- Carries the window in front of a camera lens. A fitter takes it out by hand to set the focus. Datum: the hood's outer face z = 0, on the lens's axis, z into the hood.
- Hood: bore 38 mm, 4.5 deep, with a 1 mm lead-in; behind it a thread M35 x 1.5 to z = 12.
- O-ring: 35.5 x 1.5, to be squeezed by a fifth.
- Window: a clear disc, 31 mm across and 2 thick.
- Lens: 14 mm across, starting at z = 2; its lock nut starts at z = 13.5.
- The picture needs 12 mm clear at the window.
- A lamp with a 66 mm bore begins at z = -7. The cap leaves through it.
- Hose water from outside; 200 pieces a year.

It has to seal every time it goes back, whatever the fitter's grip. So the O-ring seals on its side, in the bore, and a shoulder of 37.8 mm stops on the bore's floor. Screwing harder doesn't change the squeeze.

The groove is 35.6 mm across and 2 wide. It leaves the 1.5 mm cord 1.2 mm, a fifth less. It starts 1.5 mm in, past the hood's lead-in.

All of this is round, so the cap is turned from black ABS rod, with thread, shoulder and groove cut in one chucking. A relief of 32.7 mm lets the threading tool run out before the shoulder.

The 28 mm bore clears the picture and leaves 7 mm round the lens. The window lies in a seat 32 mm wide and 2.2 deep, with 0.5 mm all round for an elastic bead. A rim stands 3 mm out for the fingers, 4 mm short of the lamp. On a smooth rim wet fingers can slip against the O-ring's drag, so it has a straight knurl of 1 mm pitch, cut 0.4 mm deep over those 3 mm. The knurl ends at the hood's face, 1.5 mm short of the O-ring's groove, and leaves 2.5 mm of wall round the window's seat.

The part in CadQuery (millimetres):

```python
"""Lens cap."""

import cadquery as cq

LEAD_IN = 0.3  # the chamfer round the rim's outer edge
WINDOW_SEAT = 2.2
HOOD_FLOOR = 12
LENS_CAP_D, LENS_CAP_GRIP, LENS_CAP_BORE, LENS_CAP_WINDOW_D = 37.8, 3, 28, 32
LENS_CAP_THREAD = 35
LENS_CAP_EDGE = 1
KNURLS, KNURL_DEPTH = 119, 0.4  # straight, at 1 mm pitch round the rim
RELIEF_D, RELIEF_W = 32.7, 2.5
SEAL_DEPTH = 4.5
GLAND_D = 35.6
GLAND_W = 2
GLAND_Z = 1.5

cap = (
    cq.Workplane("XY", origin=(0, 0, -LENS_CAP_GRIP))
    .circle(LENS_CAP_D / 2)
    .extrude(LENS_CAP_GRIP + SEAL_DEPTH)
    .faces("<Z")
    .edges()
    .chamfer(LEAD_IN)
    .union(cq.Workplane("XY").circle(LENS_CAP_THREAD / 2).extrude(HOOD_FLOOR))
    .faces(">Z")
    .edges()
    .chamfer(LENS_CAP_EDGE)
)

# the O-ring's groove and the thread's relief
gland = (
    cq.Workplane("XZ")
    .moveTo(GLAND_D / 2, GLAND_Z)
    .rect(GLAND_W, GLAND_W, centered=False)
    .revolve(360, (0, 0, 0), (0, 1, 0))
)
relief = (
    cq.Workplane("XZ")
    .moveTo(RELIEF_D / 2, SEAL_DEPTH)
    .rect(RELIEF_W, RELIEF_W, centered=False)
    .revolve(360, (0, 0, 0), (0, 1, 0))
)
cap = cap.cut(gland).cut(relief)

cap = (
    cap.faces("<Z")
    .workplane(origin=(0, 0, 0))
    .cboreHole(LENS_CAP_BORE, LENS_CAP_WINDOW_D, WINDOW_SEAT)
)

# the rim's knurl, which ends at the hood's face
knurl = (
    cq.Workplane("XY", origin=(0, 0, -LENS_CAP_GRIP))
    .polarArray(LENS_CAP_D / 2, 0, 360, KNURLS)
    .polygon(4, 2 * KNURL_DEPTH)
    .extrude(LENS_CAP_GRIP)
)

result = cap.cut(knurl)
```
